We need a bracket that holds the lower end of a levelling rod above a robot's turntable. Take the middle of the saddle's top as datum, x forward, y across, z up.

The saddle offers four M12 threads at (±66, ±114) and 10 mm dowels at (20, −114) and (10, 114). The rod's eye is 54 mm wide and 84 mm across, centred at z 208, and its pin lies along y. The pin's 30 mm shank enters from −y, with its head bearing at y −79. A 40 mm cap enters from +y and ends at y 53; a 40 mm spacer ring bears at y −29.

The rod swings from 3° to 129° above x. A spring cylinder moves through below the eye, within 70 mm either side of the middle and up to z 100.

Worst load: 38 kN along the rod, in a crash. IP54 hall, 300 a year.

The cylinder passes right under the eye, so the bracket has to be an arch. Its feet stand 91 mm either side of the middle, 21 mm clear of the cylinder. The crown's underside lies at z 147, 47 mm above it, and ties the legs together just below the eye.

Ductile iron, sand-cast with cores, gives arch, feet and ears in one piece. With the rod at 3°, practically all of the 38 kN lies along x. Shared by two legs, that alone bends each to about 71 MPa just above its foot, well within this iron.

The ears stand 64 mm apart, 5 mm clear of the eye on each side; a small boss on one meets the spacer ring. With its boss that ear is 50 mm thick and guides the pin's shank; the other is 21 mm thick and bored 40 mm for the cap. Shallow pockets lighten the legs' outer faces.

The soles are milled first, and everything else is measured from them and the dowels. The screws bear on spot faces above 30 mm feet.

The model, in FreeCAD:

```python
"""Rod anchor."""

import math
import FreeCAD as App
import Part
from FreeCAD import Vector

SHOULDER_Z = 630
REAR_LEVER = (-578, 273)  # short side of the lower parallelogram
STOCK = 4  # left on castings where they are machined
SADDLE_TOP, ANCHOR_FOOT = 695, 30
EYE_BEARING = (30, 55, 17)
EYE_SEAL = (40, 55, 7)
EYE_WIDTH = 54
EAR_GAP = 2
THICK_EAR, THIN_EAR = 50, 24
X, Y, Z = Vector(1, 0, 0), Vector(0, 1, 0), Vector(0, 0, 1)
CLEARANCE = {12: 13.5}
LEAD_IN, DRILL_POINT = 0.8, 118


def outline(points, radii):
    """A polygon face with rounded corners; a radius of 0 leaves a corner sharp."""
    corners = []
    for i, (point, radius) in enumerate(zip(points, radii)):
        if not radius:
            corners.append((point, None, point))
            continue
        back = (points[i - 1] - point).normalize()
        onward = (points[(i + 1) % len(points)] - point).normalize()
        half = back.getAngle(onward) / 2
        reach = radius / math.tan(half)
        middle = point + (back + onward).normalize() * (radius / math.sin(half) - radius)
        corners.append((point + back * reach, middle, point + onward * reach))
    edges = []
    for (start, middle, end), following in zip(corners, corners[1:] + corners[:1]):
        if middle:
            edges.append(Part.Arc(start, middle, end).toShape())
        edges.append(Part.LineSegment(end, following[0]).toShape())
    return Part.Face(Part.Wire(edges))


def oblong(x0, x1, y0, y1, radius):
    return [(x0, y0, radius), (x1, y0, radius), (x1, y1, radius), (x0, y1, radius)]


def prism(corners, axis, start, end):
    """Extrudes a polygon along X (drawn in y, z), Y (x, z) or Z (x, y); a third number rounds that corner."""
    across, up, way = {"X": (Y, Z, X), "Y": (X, Z, Y), "Z": (X, Y, Z)}[axis]
    points = [across * c[0] + up * c[1] + way * start for c in corners]
    radii = [c[2] if len(c) > 2 else 0 for c in corners]
    return outline(points, radii).extrude(way * (end - start))


def bore(d, depth, point, way):
    """A bore with a lead-in, going from a point along way."""
    lead = Part.makeCone(d / 2 + LEAD_IN, d / 2, LEAD_IN, point, way)
    return lead.fuse(Part.makeCylinder(d / 2, depth - LEAD_IN, point + way * LEAD_IN, way))


def ream(d, depth, point):
    """A reamed blind hole going up from a point, with the drill that goes before the reamer."""
    core, bottom = d - 0.25, depth + 2
    tip = core / 2 / math.tan(math.radians(DRILL_POINT / 2))
    hole = Part.makeCylinder(d / 2, depth, point)
    drill = Part.makeCylinder(core / 2, bottom - depth, point + Z * depth)
    return hole.multiFuse([drill, Part.makeCone(core / 2, 0, tip, point + Z * bottom)])


ANCHOR_SCREWS = [Vector(x, y, 0) for x in (-66, 66) for y in (-114, 114)]
ANCHOR_DOWELS = [Vector(20, -114, 0), Vector(10, 114, 0)]
EAR = EYE_WIDTH / 2 + EAR_GAP  # from the middle of an eye to the ear that carries its pin
ANCHOR_HEIGHT = SHOULDER_Z + REAR_LEVER[1] - SADDLE_TOP


def leg_front():
    """The leg's outline seen along y: round the eye, widening towards the foot."""
    top, low, r_top, r_low = ANCHOR_HEIGHT, -40, 40, 42
    rise = (r_low - r_top) / (top - low)
    run = math.sqrt(1 - rise ** 2)
    a = Vector(r_top * run, 0, top + r_top * rise)
    b = Vector(-r_top * run, 0, top + r_top * rise)
    c = Vector(-r_low * run, 0, low + r_low * rise)
    d = Vector(r_low * run, 0, low + r_low * rise)
    return Part.Face(Part.Wire([
        Part.Arc(a, Vector(0, 0, top + r_top), b).toShape(),
        Part.LineSegment(b, c).toShape(),
        Part.LineSegment(c, d).toShape(),
        Part.LineSegment(d, a).toShape(),
    ]))


def anchor_casting():
    leg = prism([(136, 10), (136, 112, 110), (82, 212, 60), (82, 255), (EAR + 3, 255), (EAR + 3, 160), (93, 118, 70), (93, 10)], "X", -45, 45)
    leg = leg.cut(prism([(150, 34), (150, 170), (96, 170), (129, 110, 100), (129, 34)], "X", -29, 29))
    leg = leg.common(leg_front().extrude(Y * 150))

    foot_top = ANCHOR_FOOT + 2
    foot = prism(oblong(-82, 82, 91, 138, 8), "Z", -STOCK, foot_top)
    foot = foot.makeFillet(3, [e for e in foot.Edges if all(abs(v.Z - foot_top) < 1e-4 for v in e.Vertexes)])
    leg = leg.fuse(foot).removeSplitter()

    crown = prism(oblong(-30, 30, 147, 160, 4), "Y", -55, 55)  # the arch's crown, under the rod's eye
    boss = Part.makeCylinder(38 / 2, 8, Vector(0, -EAR - 5, ANCHOR_HEIGHT), Y)
    return leg.multiFuse([leg.mirror(Vector(0, 0, 0), Y), crown, boss]).removeSplitter()


def fork_seat(height, ear, spot):
    """The seats and bores of the eye's pin, from its head at -y to its cap."""
    head = Vector(0, -EAR - ear, height)
    cap = Vector(0, EAR + THIN_EAR, height)
    return [
        # pin head seat
        Part.makeCylinder(60 / 2, spot, head, -Y),
        # pin bore
        bore(EYE_BEARING[0], ear + STOCK + 1, head, Y),
        # cap face
        Part.makeCylinder(50 / 2, ear - THIN_EAR + spot, cap, Y),
        # cap bore
        bore(EYE_SEAL[0], THIN_EAR, cap, -Y),
        # spacer seat
        Part.makeCylinder((EYE_SEAL[0] - 1) / 2, STOCK, Vector(0, -EAR, height), Y),
    ]


# soles
cuts = [Part.makeBox(190, 298, STOCK + 1, Vector(-95, -149, -STOCK - 1))]
for hole in ANCHOR_SCREWS:
    # screw holes
    cuts.append(Part.makeCylinder(CLEARANCE[12] / 2, ANCHOR_FOOT + 2, hole))
    # screw seats
    cuts.append(Part.makeCylinder(22 / 2, 3, hole + Z * ANCHOR_FOOT))
# dowel holes
cuts += [ream(10, 16, hole) for hole in ANCHOR_DOWELS]
cuts += fork_seat(ANCHOR_HEIGHT, THICK_EAR, 24)

anchor = anchor_casting()
for tool in cuts:
    anchor = anchor.cut(tool)

result = anchor.removeSplitter()
Part.show(result)
```
